- Job: hold the block clamp that grips a robot's cable bundle inside its connector box. It comes out together with the connector plate, so the bundle can be clamped outside.
- Datum: the connector plate's inner face, and the box's roof above it.
- Connector plate: four holes for M6, 46 mm to either side of the middle, 24 and 37 mm below the roof. Screws enter from outside.
- Block clamp: 30 mm along the bundle, 121 mm wide, 93 mm high. Its middle is 164 mm from the plate and its top face 10 mm below the roof. Two M6 screws, 94 mm apart across the bundle, come up through it.
- The box's opening is 188 mm wide, and its top edge is 2 mm below the roof. Everything must pass under it.
- Load: 100 N downward at the clamp.
- Dry, 0 to 45 °C; 300 a year.

Only 8 mm lies between the clamp's top and the edge of the opening, so the part has to be thin there. An angle of 3 mm S235 sheet does it, laser cut and bent once, then zinc plated. A clinch nut stands 4 mm above the sheet, which leaves 1 mm.

The leg runs 182 mm in from the plate and the foot turns down 40 mm against it. Both are 120 mm wide, about as wide as the clamp. Beside the foot's upper holes, 100 N on 162 mm gives 16,200 / (103 · 3² / 6) = 105 MPa, well below the yield of 235.

All six holes are 8.7 mm, for pressed-in M6 nuts. The screws then go in from outside the plate and from under the clamp, and nobody has to hold a nut under the roof. The corners have a 4 mm radius.

The model, in FreeCAD:

```python
"""Clamp bracket.

The model's x = 0 is the leg's free end and z = 0 the leg's underside; the connector plate's inner face is at x = 182, and the box's roof at z = 10.
The constants and joints count from the robot's own origin, where that face is at x = 494 and the roof at z = -22.
"""

import FreeCAD as App
import Part
from FreeCAD import Vector
import math

BOX_BACK = 492
GASKET = 2
BLOCK_CLAMP = (30, 121, 93)
BLOCK_CLAMP_X = 330
CLINCH_HOLE = 8.7
CLAMP_BRACKET_TOP, CLAMP_BRACKET_SHEET = -29, 3
CLAMP_BRACKET_JOINT = tuple((y, z) for y in (-46, 46) for z in (-46, -59))
BLOCK_CLAMP_JOINT = ((0, -47), (0, 47))


def clamp_bracket():
    """An angle: its leg runs back under the box's roof, from x = 0, and its foot lies on the connector plate."""
    t, r, nose = CLAMP_BRACKET_SHEET, 3, BLOCK_CLAMP[0] / 2 + 3
    leg = BOX_BACK + GASKET - t - r - BLOCK_CLAMP_X + nose
    foot = [(y, z - CLAMP_BRACKET_TOP + t) for y, z in CLAMP_BRACKET_JOINT]
    end = min(z for _, z in foot) - 10
    inner, outer = leg + r, leg + r + t

    def p(x, z):
        return Vector(x, -60, z)

    def bend(radius):
        c = radius * math.sqrt(0.5)
        return Part.Arc(p(leg, radius - r), p(leg + c, c - r), p(leg + radius, -r)).toShape()

    profile = Part.Wire([
        Part.makeLine(p(0, 0), p(leg, 0)),
        bend(r),
        Part.makeLine(p(inner, -r), p(inner, end)),
        Part.makeLine(p(inner, end), p(outer, end)),
        Part.makeLine(p(outer, end), p(outer, -r)),
        bend(r + t),
        Part.makeLine(p(leg, t), p(0, t)),
        Part.makeLine(p(0, t), p(0, 0)),
    ])
    sheet = Part.Face(profile).extrude(Vector(0, 120, 0))

    corners = [
        e for e in sheet.Edges
        if abs(abs(e.CenterOfMass.y) - 60) < 1e-4
        and (abs(e.CenterOfMass.x) < 1e-4 or abs(e.CenterOfMass.z - end) < 1e-4)
    ]
    sheet = sheet.makeFillet(4, corners)

    holes = [Part.makeCylinder(CLINCH_HOLE / 2, t + 2, Vector(nose, y, -1)) for _, y in BLOCK_CLAMP_JOINT]
    holes += [Part.makeCylinder(CLINCH_HOLE / 2, t + 2, Vector(inner - 1, y, z), Vector(1, 0, 0)) for y, z in foot]
    return sheet.cut(holes)


result = clamp_bracket()
Part.show(result)
```
